- Swings ±130° in a robot's forked forearm and carries the turning tool flange. A 30 mm torch cable passes through it and must follow the swing. 300 a year.
- Datum: the wrist centre; x along the flange's axis, y along the swing axis. The fork's faces lie at y ±64.
- Left: reducer output, face at y 38, 80 mm across, 50 mm pilot, eight M3 on 73 mm.
- Right: pivot with a 32 mm spigot at y −63; four M4 at radius 20.5. A bevel gear enters along its axis.
- Front: roller bearing 60 × 90 × 13 from x 82, with a cap on six M4 on 108 mm; a gear 79 mm across from x 70 to 80; a seal 60 mm across from x 64 to 69.
- A pinion 14.8 mm across lies parallel to x at y −45 and reaches x 80. Its 30 mm sleeve ends at x 62 and is eccentric: its axis lies 0.6 mm above the pinion's, so that turning it sets the play between pinion and gear. A 30 mm sealing cap closes the sleeve's bore behind.
- Peak torque: 56 N m swing, 25 N m twist. Gear grease stays in; spatter stays out.

The cable has to bend as the wrist swings, so the housing is a U: two cheeks and a round front, with a 54 mm slot open above, below and behind. One core forms it. Aluminium keeps weight off the arm's far end, and a sand casting suits the closed front and thick cheeks.

The housing is 126 mm wide, 1 mm clear of the fork on each side. Its back is rounded to 46 mm radius about the swing axis.

The left cheek takes the reducer's output in a recess. Eight M3 screws at 3 kN hold 8 × 3,000 × 0.12 × 0.0365 ≈ 105 N m by friction, against 56. The right cheek is the gearbox: one 30 mm bore from behind holds pinion sleeve and bevel gear, with 3 mm walls on either side. Two set screws from above turn and lock the sleeve. The front is bored in steps for gear, seal and bearing from one side, which keeps them in line.

CAD program (FreeCAD, mm):

```python
"""Wrist housing."""

import math
import FreeCAD as App
import Part
from FreeCAD import Vector

EAST = Vector(1, 0, 0)
WEST = Vector(-1, 0, 0)
LEFT = Vector(0, 1, 0)
RIGHT = Vector(0, -1, 0)
UP = Vector(0, 0, 1)
DOWN = Vector(0, 0, -1)
CENTRE = [(0, 0)]
PITCH = {3: 0.5, 4: 0.7, 6: 1}
DRAFT = 1.5
STOCK = 3
LEAD_IN = 0.5
DRILL_POINT = 140


def on(point, out):
    """A frame at the point, with its z along out."""
    x_dir = LEFT if out.x else EAST
    return App.Placement(Vector(*point), App.Rotation(x_dir, out.cross(x_dir), out, "ZXY"))


def placed(shape, place):
    return shape.transformed(place.toMatrix())


def polar(radius, angle):
    return radius * math.cos(math.radians(angle)), radius * math.sin(math.radians(angle))


def circle(across, count, start=0):
    return [polar(across / 2, start + 360 * k / count) for k in range(count)]


def outline(corners, inset=0.0):
    """A wire with straight sides through (x, y) or (x, y, radius), anticlockwise, drawn in by inset."""
    points, turns = [Vector(c[0], c[1], 0) for c in corners], []
    for k, corner in enumerate(corners):
        a = (points[k] - points[k - 1]).normalize()
        b = (points[(k + 1) % len(points)] - points[k]).normalize()
        turn = math.atan2(a.cross(b).z, a.dot(b))
        inward = Vector(-(a + b).y, (a + b).x, 0).normalize()
        point = points[k] + inward * (inset / math.cos(turn / 2))
        radius = corner[2] - inset if len(corner) > 2 else 0
        run = radius * math.tan(abs(turn) / 2)
        turns.append((point - a * run, point + inward * (radius / math.cos(turn / 2) - radius), point + b * run))
    edges = []
    for k, (start, middle, end) in enumerate(turns):
        if (start - turns[k - 1][2]).Length > 1e-6:
            edges.append(Part.LineSegment(turns[k - 1][2], start).toShape())
        if (end - start).Length > 1e-6:
            edges.append(Part.Arc(start, middle, end).toShape())
    return Part.Wire(edges)


def lathed(corners, place):
    """A round body from its half section (radius, z)."""
    half = Part.Face(outline(corners)).rotated(Vector(0, 0, 0), Vector(1, 0, 0), 90)
    return placed(half.revolve(Vector(0, 0, 0), Vector(0, 0, 1), 360), place)


def rod(across, start, end, place):
    return placed(Part.makeCylinder(across / 2, end - start, Vector(0, 0, start)), place)


def drafted(corners, height, edge, place):
    """A body that narrows from its parting plane, with its far edge rounded."""
    narrower = abs(height) * math.tan(math.radians(DRAFT))
    far = outline(corners, narrower).translated(Vector(0, 0, height))
    solid = Part.makeLoft([outline(corners), far], True, True)
    rim = [e for e in solid.Edges if abs(e.CenterOfMass.z - height) < 1e-3]
    return placed(solid.makeFillet(edge, rim), place)


def slab(corners, left, right, edge):
    """A side outline (x, z), drafted to both sides of the middle plane."""
    middle = on((0, 0, 0), RIGHT)
    return drafted(corners, -left, edge, middle).fuse(drafted(corners, right, edge, middle))


def drilled(face, spots, d, depth, drill=0, beyond=0, over=0.5):
    """Blind holes; over is the metal that may stand above the face, beyond is how far the drill goes past a thread."""
    drill = drill or d
    deep = depth + beyond
    point = drill / 2 / math.tan(math.radians(DRILL_POINT / 2))
    step = [(drill / 2, -depth), (d / 2, -depth)] if beyond else []
    shape = [(0, -deep - point), (drill / 2, -deep), *step, (d / 2, over), (0, over)]
    return [lathed(shape, face * App.Placement(Vector(x, y, 0), App.Rotation())) for x, y in spots]


def tapped(face, spots, d, depth, beyond=0, over=0.5):
    return drilled(face, spots, d, depth, d - PITCH[d], beyond or 3 * PITCH[d], over)


def recess(face, d, depth, fit=False):
    """A round seat; a fit has a lead-in at 45 degrees."""
    r, over = d / 2, 0.5
    mouth = [(r, -LEAD_IN), (r + LEAD_IN, 0), (r + LEAD_IN, over)] if fit else [(r, over)]
    return lathed([(0, -depth), (r, -depth), *mouth, (0, over)], face)


def flat(face, width, height, over=STOCK):
    """A milled face that is open all round."""
    return placed(Part.makeBox(width, height, over + 0.5, Vector(-width / 2, -height / 2, 0)), face)


THIN_GROOVE = (2.6, 1.55)
CLAMP_GAP = 0.3
WAVE_17_RING, WAVE_17_PILOT = 80, 50
WAVE_17_OUTER = circle(73, 8, 22.5)
ZERO_KEY = 4
J5_ZERO_PIN = (60, -19)
SHIM_THICK = 0.5
TRUNNION_SCREWS = [polar(20.5, a) for a in (60, 120, 240, 300)]
HAND_SIDE, HAND_GAP, HAND_CHEEK, HAND_DRUM, HAND_BACK = 63, 27, 46, 62, 60
HAND_ROOM, HAND_BEARING, HAND_FACE, HAND_FLOOR = 69, 82, 97, 38
HAND_SLEEVE, HAND_SET_AT, HAND_THROW = 30, 42, 0.6
J6_OFFSET = (78 + 12) / 2
ROLLER_RING_OUTER = 90
J5_REDUCER, HAND_FRONT = on((0, HAND_FLOOR, 0), LEFT), on((HAND_FACE, 0, 0), EAST)
HAND_LEFT_FACE, HAND_RIGHT_FACE = on((0, HAND_SIDE, 0), LEFT), on((0, -HAND_SIDE, 0), RIGHT)
SLEEVE_TAPS_FACE = on((HAND_SET_AT, -J6_OFFSET, 26), UP)

WRIST_GREASE = []
for x, y, high, beyond in ((3, -J6_OFFSET, HAND_CHEEK - 1.2, 25), (76, 0, HAND_DRUM, 13)):
    for way in (UP, DOWN):
        WRIST_GREASE += tapped(on((x, y, way.z * high), way), CENTRE, 6, 8, beyond=beyond, over=2)

HAND_LEFT = [
    flat(on((15, HAND_SIDE, 0), LEFT), 126, 96),
    recess(HAND_LEFT_FACE, WAVE_17_RING + 1, HAND_SIDE - HAND_FLOOR),
    recess(J5_REDUCER, WAVE_17_PILOT, 6.5, fit=True),
    *tapped(J5_REDUCER, WAVE_17_OUTER, 3, 6.5),
]
HAND_RIGHT = [
    flat(on((15, -HAND_SIDE, 0), RIGHT), 126, 96),
    recess(HAND_RIGHT_FACE, 32, 16, fit=True),
    *tapped(HAND_RIGHT_FACE, TRUNNION_SCREWS, 4, 10),
    *drilled(HAND_RIGHT_FACE, [J5_ZERO_PIN], ZERO_KEY, 6),
]
CAP_SEAL = THIN_GROOVE[1] - CLAMP_GAP
HAND_AHEAD = [
    flat(HAND_FRONT, 128, 128, 6),
    recess(HAND_FRONT, 84, HAND_FACE - HAND_ROOM),
    recess(HAND_FRONT, ROLLER_RING_OUTER + 2 * THIN_GROOVE[0], CAP_SEAL),
    recess(on((HAND_FACE - CAP_SEAL, 0, 0), EAST), ROLLER_RING_OUTER, HAND_FACE - CAP_SEAL - HAND_BEARING, fit=True),
    recess(on((HAND_ROOM, 0, 0), EAST), 60, 5, fit=True),
    recess(on((HAND_ROOM, 0, 0), EAST), 52, 15),
    *tapped(HAND_FRONT, circle(108, 6, 30), 4, 10),
]
SLEEVE_FLOOR = 62 + SHIM_THICK
HAND_BEHIND = [
    rod(HAND_SLEEVE, -HAND_CHEEK - SLEEVE_FLOOR, 0.5, on((-HAND_CHEEK, -J6_OFFSET, HAND_THROW), WEST)),
    rod(17, -18.1, 0.5, on((SLEEVE_FLOOR, -J6_OFFSET, 0), WEST)),
]
HAND_ABOVE = [
    rod(18, 0, 21, SLEEVE_TAPS_FACE),
    *[rod(4, -13.5, 0.5, on((HAND_SET_AT, -J6_OFFSET + y, 26), UP)) for y in (-5, 5)],
]
ALONG_X = on((0, 0, 0), EAST)


def wrist_skin():
    cheeks = slab([(-HAND_CHEEK, -HAND_CHEEK, HAND_CHEEK), (110, -HAND_CHEEK, 12), (110, HAND_CHEEK, 12), (-HAND_CHEEK, HAND_CHEEK, HAND_CHEEK)], HAND_SIDE + STOCK, HAND_SIDE + STOCK, 6)
    cheeks = cheeks.common(lathed([(0, -60), (90, -60), (90, 34), (HAND_DRUM - 4, HAND_BACK + 16), (0, HAND_BACK + 16)], ALONG_X))
    drum = lathed([(0, HAND_BACK - 1), (HAND_DRUM - 6, HAND_BACK - 1), (HAND_DRUM, HAND_BACK + 6, 4), (HAND_DRUM, HAND_FACE + STOCK), (0, HAND_FACE + STOCK)], ALONG_X)
    return cheeks.fuse(drum).removeSplitter()


def wrist_core():
    slot = Part.Face(outline([(-70, -HAND_GAP), (HAND_BACK, -HAND_GAP, 10), (HAND_BACK, HAND_GAP, 10), (-70, HAND_GAP)]))
    slot = slot.translated(Vector(0, 0, -66)).extrude(Vector(0, 0, 132))
    bore = lathed([(0, 50), (23, 50), (23, HAND_ROOM + STOCK), (38, HAND_ROOM + STOCK), (38, HAND_FACE + 30), (0, HAND_FACE + 30)], ALONG_X)
    return slot.fuse(bore).removeSplitter()


part = wrist_skin().cut(wrist_core())
for tool in HAND_LEFT + HAND_RIGHT + HAND_AHEAD + HAND_BEHIND + HAND_ABOVE + WRIST_GREASE:
    part = part.cut(tool)

result = part.removeSplitter()
Part.show(result)
```
